This is the piece that the child flicks: the outer ring of a hand-held gear toy for six-year-olds. It runs on ten planet gears and nothing else.

Measure from the toy's axis and its back face, z = 0. The planets are centred at 20 mm radius, 36° apart, from z = 0 to 10. Each has 8 teeth, module 1.333 mm, 45° pressure angle, 11.3 mm over the tips and 8.3 mm over the roots, with teeth 1.13 mm thick at the pitch circle. The 45° helix is right-hand to z = 5, then left-hand. Allow 0.2 mm at each flank and 0.15 mm between tips and roots.

The ring must stay on under 50 N along the axis and survive 100 N sideways on its edge. Keep it within 70 mm across and 14 g. Inside the planets sits a one-piece gear, 31.4 mm over its tips. Our shop has filament printers. We need 20,000 a year, for indoor use.

The planets reach outwards to a pitch radius of 25.33 mm, which gives 38 inner teeth. With the tip clearance, the teeth run from 48.6 mm inside the tips to 51.6 mm at the roots. An internal gear takes the same hand of helix as its planets, and the reversal at z = 5 keeps the ring on.

Planets pushed fully out into a closed ring leave 29 mm for the 31.4 mm centre gear, so the ring is printed round them all in PLA. It lies flat, with tooth loads mostly along the layers.

The outside is 61 mm, leaving 4.7 mm behind the roots. Squeezed by 100 N with no help from the planets, that wall sees 100 × 28.15/π = 896 N·mm, about 26 MPa, roughly half of what PLA bears. The ring weighs about 11.5 g solid; at 70 mm across it would weigh some 23 g.

The rim is smooth, with a 1.5 mm radius at the front for the finger. The back edge has a 0.8 mm chamfer, since a radius would start nearly flat over the bed.

The part in CadQuery (millimetres):

```python
"""Ring. Inner herringbone teeth in a smooth rim."""

from math import acos, cos, degrees, pi, radians, sin, tan
import cadquery as cq

OUTSIDE_D = 61
THICKNESS = 10
HALF = THICKNESS / 2
EDGE_R = 1.5
BED_CHAMFER = 0.8  # on the rim's back edge
SUN_TEETH = 22
PLANET_TEETH = 8
RING_TEETH = SUN_TEETH + 2 * PLANET_TEETH
ORBIT_R = 20
MODULE = 2 * ORBIT_R / (SUN_TEETH + PLANET_TEETH)
PRESSURE_ANGLE = 45
HELIX_ANGLE = 45  # at the pitch circle; the helix reverses at half the thickness
TIP_GAP = 0.15  # the tips bear on the roots like rollers, and keep the ring centred and the planets upright
PLANET_TIP_D = 11.3
SUN_TIP_D = 31.4
SHIFT = 0.15  # profile shift in modules, from the planets' teeth to those of sun and ring
PLANET_ROOT_R = ORBIT_R - SUN_TIP_D / 2 - TIP_GAP
RING_ROOT_R = ORBIT_R + PLANET_TIP_D / 2 + TIP_GAP
RING_TIP_R = ORBIT_R + PLANET_ROOT_R + TIP_GAP


def polar(radius, angle):
    return (radius * cos(radians(angle)), radius * sin(radians(angle)))


def involute(angle):
    return tan(angle) - angle


def gear_outline(teeth, inner_r, outer_r, shift, gap):
    """Involute teeth between two radii, the first on +x, with gap taken off each flank."""
    pitch = 360 / teeth
    pressure = radians(PRESSURE_ANGLE)
    base_r = MODULE * teeth / 2 * cos(pressure)
    stock = shift * MODULE * sin(pressure) - gap
    radii = [inner_r + (outer_r - inner_r) * i / 4 for i in range(5)]

    def half_width(r):
        return degrees(pi / 2 / teeth + stock / base_r + involute(pressure) - involute(acos(base_r / r)))

    outline = cq.Workplane("XY").moveTo(*polar(inner_r, -half_width(inner_r)))
    for middle in (i * pitch for i in range(teeth)):
        rise = [polar(r, middle - half_width(r)) for r in radii]
        fall = [polar(r, middle + half_width(r)) for r in reversed(radii)]
        outline = (
            outline.spline(rise[1:], includeCurrent=True)
            .threePointArc(polar(outer_r, middle), fall[0])
            .spline(fall[1:], includeCurrent=True)
            .threePointArc(
                polar(inner_r, middle + pitch / 2),
                polar(inner_r, middle + pitch - half_width(inner_r)),
            )
        )
    return outline.close()


def helical_gear(teeth, inner_r, outer_r, shift, hand, gap=0):
    """The back half of a herringbone, rising from z = 0; hand is 1 for a right helix and -1 for a left."""
    outline = gear_outline(teeth, inner_r, outer_r, shift, gap)
    twist = degrees(HALF * tan(radians(HELIX_ANGLE)) / (MODULE * teeth / 2))
    return outline.twistExtrude(HALF, hand * twist)


spaces = helical_gear(RING_TEETH, RING_TIP_R, RING_ROOT_R, -SHIFT, hand=1)
ring = (
    cq.Workplane("XY")
    .circle(OUTSIDE_D / 2)
    .extrude(THICKNESS)
    .edges(">Z")
    .fillet(EDGE_R)
    .edges("<Z")
    .chamfer(BED_CHAMFER)
    .cut(spaces)
    .cut(spaces.mirror("XY", (0, 0, HALF)))
)

result = ring
```
